A steel sealing strip, 17 mm wide and 0.1 thick, lies on the deck of a positioning stage and has to climb into the moving carriage without scraping on metal. This part guides it, at 300 mm/s, unlubricated. From the carriage's end face and the deck, the strip must enter with its underside 3.7 mm up, curve at 25 mm radius from a crest 1.25 mm inside the face, and leave at 16 degrees. The end face offers a 3 mm reamed hole, 4.5 deep, 0.3 mm above the deck. Below the strip is a 10 mm slot in the deck. Make 3,200 a year.

Acetal slides on bare steel with little wear, and it moulds accurately enough for the curve to need no finishing.

The top is an arc of 24.95 mm radius, so the middle of the strip bends at 25. The strip reaches its 16 degrees 5.6 mm out from the face. I carry the pad on to 9 mm, where the arc has dropped away below the strip, so the front edge never scrapes it. It is 16 mm wide, 0.5 mm inside each edge of the strip. The underside starts 0.8 mm above the deck and clears it all the way out.

A 3.08 mm peg, 4 mm long, with four crush ribs, is pressed into the carriage, so there are no screws. The hole lies lower than the pad, so a 2 mm thick web joins the two. It is 8 mm wide and dips into the deck's slot with 1 mm free each side. The faces taper slightly away from the carriage to release from the mould.

The model, in build123d:

```python
"""Wear pad. The strip rides over it into the carriage. Its peg's root is the origin."""

from build123d import *

DECK_Z = 37  # top of the base, on which the strips lie
LEAD_IN = 0.4  # chamfer at the peg's tip, taken from the hole's radius
STRIP_T = 0.1  # hard-rolled with rounded edges, it bears about 550 MPa either way for good; the hump bends it to 390
STRIP_LIFT = 3.7
STRIP_CREST = 126
STRIP_R = 25
CARRIAGE_L = 128.5
NECK_W = 8
PEG_FIT = 0.08  # oversize of moulded plugs and pegs
CRUSH_R, CRUSH_FIT = 0.4, 0.3  # radius and oversize of their ribs, which outlast the mould's scatter
PEG_RIBS = 4
SHOE_L, SHOE_W, SHOE_Z, SHOE_WEB, SHOE_DRAFT = 9, 16, 37.8, 2, 0.1
PEG_D, PEG_L, PEG_Z, PEG_RIM = 3, 4, 37.3, 2.5
UP = (Align.CENTER, Align.CENTER, Align.MIN)


def on_end(x, way, points):
    """Places on an end face at x that looks along way, for points (y, z)."""
    return [Location((x, y, z), (0, 90 * way, 0)) for y, z in points]


def ribbed_peg(d, length, ribs, plain=0):
    """Goes tip first (z = 0) into a hole of d, which crushes its ribs; they stop short of its root by plain."""
    crest, tip = (d + CRUSH_FIT) / 2, d / 2 - LEAD_IN
    with BuildPart() as peg:
        Cylinder((d + PEG_FIT) / 2, length, align=UP)
        with PolarLocations(crest - CRUSH_R, ribs):
            Cylinder(CRUSH_R, length - plain, align=UP)
        Cone(tip, tip + length, length, align=UP, mode=Mode.INTERSECT)
    return peg.part


centre = (STRIP_CREST / 2 - CARRIAGE_L / 2, DECK_Z + STRIP_T / 2 + STRIP_LIFT - STRIP_R - PEG_Z)
under = SHOE_Z - PEG_Z
with BuildPart() as pad:
    with BuildSketch(Plane.XZ):
        with Locations(centre):
            Circle(STRIP_R - STRIP_T / 2)
        Polygon((0, under), (SHOE_L, under + SHOE_DRAFT), (SHOE_L, STRIP_R), (0, STRIP_R), align=None, mode=Mode.INTERSECT)
    extrude(amount=SHOE_W / 2, both=True)
    with BuildSketch():
        Polygon((0, -SHOE_W / 2), (SHOE_L, SHOE_DRAFT - SHOE_W / 2), (SHOE_L, SHOE_W / 2 - SHOE_DRAFT), (0, SHOE_W / 2), align=None)
    extrude(amount=STRIP_R, both=True, mode=Mode.INTERSECT)
    with BuildSketch(Plane.YZ):
        with Locations((0, -PEG_RIM)):
            RectangleRounded(NECK_W, 2 * PEG_RIM, 1, align=(Align.CENTER, Align.MIN))
    extrude(amount=SHOE_WEB, taper=1)
    with Locations(on_end(-PEG_L, -1, [(0, 0)])):
        add(ribbed_peg(PEG_D, PEG_L, PEG_RIBS), rotation=(180, 0, 0))

result = pad.part
```
